This plate closes the top of a spraying drone's hub and ties its four arms together; 1,500 are needed a year. Measured from the hub's centre, each arm clamp lies on a diagonal and offers four M4 threads, 86 and 135 mm out and 17 mm to each side. At peak thrust it pushes inward there with 3 kN. Four M3 posts stand 117 mm out on the axes.

With the plate in place, a mechanic must reach each clamp's two M3 screws (86 and 135 mm out, 24.5 mm to the left), take out its M4 button-head key screw (96 mm out), and pull motor plugs lying 45 to 62 mm out on the diagonals. A controller's 30 x 40 mm pad sits at the centre and a receiver's 40 x 30 mm pad 76 mm behind it. The cover leaves 130 mm on the axes and 165 mm on the diagonals. Every gram counts, and the shop can't cut composites.

The plate works in its own plane, so thin, stiff sheet suits it. With composites ruled out I take 7075-T6, 2.5 mm thick, drilled and routed. Four screws share 3 kN, which is 3,000 / (4 x 4 x 2.5) = 75 MPa of bearing against a yield of 503 MPa.

The outline is an octagon, 250 mm over the flats and 316 mm across the diagonals, so that it covers the clamps' outer feet. Solid, it would weigh about 430 g. Sixteen windows bring that to about 200 g. What stays is a rim, 13 mm wide on the sides and 8 mm at the corners, an 11.5 mm square tie that runs past the clamps' inner feet, and 4 mm ribs crossing the middle. Window corners have a 6 mm radius.

The windows on the diagonals lie over the motor plugs. Solid areas remain under both pads. Holes of 4.3 mm pass the driver to the clamp screws, and 9 mm holes let the key screws' 7.6 mm heads out.

The model, in FreeCAD:

```python
"""Upper plate."""

import math
import FreeCAD as App
import Part
from FreeCAD import Vector

CLEARANCE = {3: 3.4, 4: 4.5, 6: 6.6}  # screw holes
ARM_ANGLES = (45, 135, 225, 315)
INNER_START = 76
PLATE = 250
PLATE_T = 2.5
PLATE_CORNER_R = 158
PLATE_FILLET = 8
CLAMP_XS = (10, 59)
CLAMP_FOOT_Y = 17
CLAMP_HOLE_D = 4.3
CLAMP_SCREW_Y = 24.5
KEY_X = 20
KEY_HEAD_ROOM = 9
POST_R = 117
PLATE_RIB_W = 4
CELL_CORNER = 6
TIE_X, TIE_BEVEL_Y = 71, 41.5  # the tie's inner edge, and where it turns across the corner
BAY_XS, BAY_HALF = (82.5, 112), 71  # windows between tie and rim
CORNER_CELL_XS, CORNER_CELL_HALF = (114, 150), 10.5  # windows between a clamp's feet
BOARD_HOLE_XY = 21
PAD = (30, 40)
RECEIVER_Y = -76
Z = Vector(0, 0, 1)


def outline(corners, radius):
    """A polygon through the corners, each rounded to the radius."""
    points = [Vector(*corner) for corner in corners]
    arcs = []
    for i, corner in enumerate(points):
        back = (points[i - 1] - corner).normalize()
        ahead = (points[(i + 1) % len(points)] - corner).normalize()
        inward = (back + ahead).normalize()
        half_angle = back.getAngle(ahead) / 2
        reach = radius / math.tan(half_angle)
        middle = corner + inward * (radius / math.sin(half_angle) - radius)
        arcs.append((corner + back * reach, middle, corner + ahead * reach))
    edges = []
    for arc, following in zip(arcs, arcs[1:] + arcs[:1]):
        edges.append(Part.Arc(*arc).toShape())
        edges.append(Part.LineSegment(arc[2], following[0]).toShape())
    return Part.Face(Part.Wire(edges))


def box_corners(x0, x1, y0, y1):
    return (x0, y0), (x1, y0), (x1, y1), (x0, y1)


QUARTERS = [App.Placement(Vector(), App.Rotation(Z, angle - 45)) for angle in ARM_ANGLES]
DIAGONALS = [App.Placement(Vector(), App.Rotation(Z, angle)) for angle in ARM_ANGLES]


def spots(places, points):
    return [place.multVec(Vector(x, y, 0)) for place in places for x, y in points]


CLAMP_PLACES = [way * App.Placement(Vector(INNER_START, 0, 0), App.Rotation()) for way in DIAGONALS]
CLAMP_FEET = [(x, y) for x in CLAMP_XS for y in (-CLAMP_FOOT_Y, CLAMP_FOOT_Y)]
CLAMP_HOLES = spots(CLAMP_PLACES, CLAMP_FEET)
DRIVER_HOLES = spots(CLAMP_PLACES, [(x, CLAMP_SCREW_Y) for x in CLAMP_XS])
KEY_HOLES = spots(CLAMP_PLACES, [(KEY_X, 0)])
POST_HOLES = spots(QUARTERS, [(POST_R, 0)])
UPPER_HOLES = {CLEARANCE[3]: POST_HOLES, CLAMP_HOLE_D: CLAMP_HOLES + DRIVER_HOLES, KEY_HEAD_ROOM: KEY_HOLES}
RIB_IN, RIB_OUT = BOARD_HOLE_XY - PLATE_RIB_W / 2, BOARD_HOLE_XY + PLATE_RIB_W / 2
SIDES, FRONT, REAR = (0, 180), (90,), (270,)
AXIS_CELL = box_corners(RIB_OUT, TIE_X, -RIB_IN, RIB_IN)
PLUG_CELLS = (((RIB_OUT, RIB_OUT), (TIE_X, RIB_OUT), (TIE_X, TIE_BEVEL_Y), (TIE_BEVEL_Y, TIE_X), (RIB_OUT, TIE_X)), SIDES + FRONT + REAR)
UPPER_WINDOWS = [
    PLUG_CELLS,
    (AXIS_CELL, SIDES + FRONT),
    (box_corners(*BAY_XS, -BAY_HALF, BAY_HALF), SIDES + FRONT),
    (box_corners(RIB_OUT, -RECEIVER_Y - PAD[0] / 2, -RIB_IN, RIB_IN), REAR),  # the receiver's pad lies between these two
    (box_corners(-RECEIVER_Y + PAD[0] / 2, BAY_XS[1], -BAY_HALF, BAY_HALF), REAR),
    (box_corners(*CORNER_CELL_XS, -CORNER_CELL_HALF, CORNER_CELL_HALF), ARM_ANGLES),
]


def octagon(half, diagonal, radius):
    """Flats at half on the axes, and at diagonal between them."""
    cut = diagonal * math.sqrt(2) - half
    return outline(spots(QUARTERS, [(half, cut), (cut, half)]), radius)


def cell(corners):
    return outline(corners, CELL_CORNER)


plate = octagon(PLATE / 2, PLATE_CORNER_R, PLATE_FILLET).extrude(Z * PLATE_T)

windows = []
for corners, angles in UPPER_WINDOWS:
    window = cell(corners).extrude(Z * PLATE_T)
    windows += [window.rotated(Vector(), Z, angle) for angle in angles]
plate = plate.cut(windows)

holes = [Part.makeCylinder(d / 2, PLATE_T, place) for d, places in UPPER_HOLES.items() for place in places]
plate = plate.cut(holes)

result = plate
Part.show(result)
```
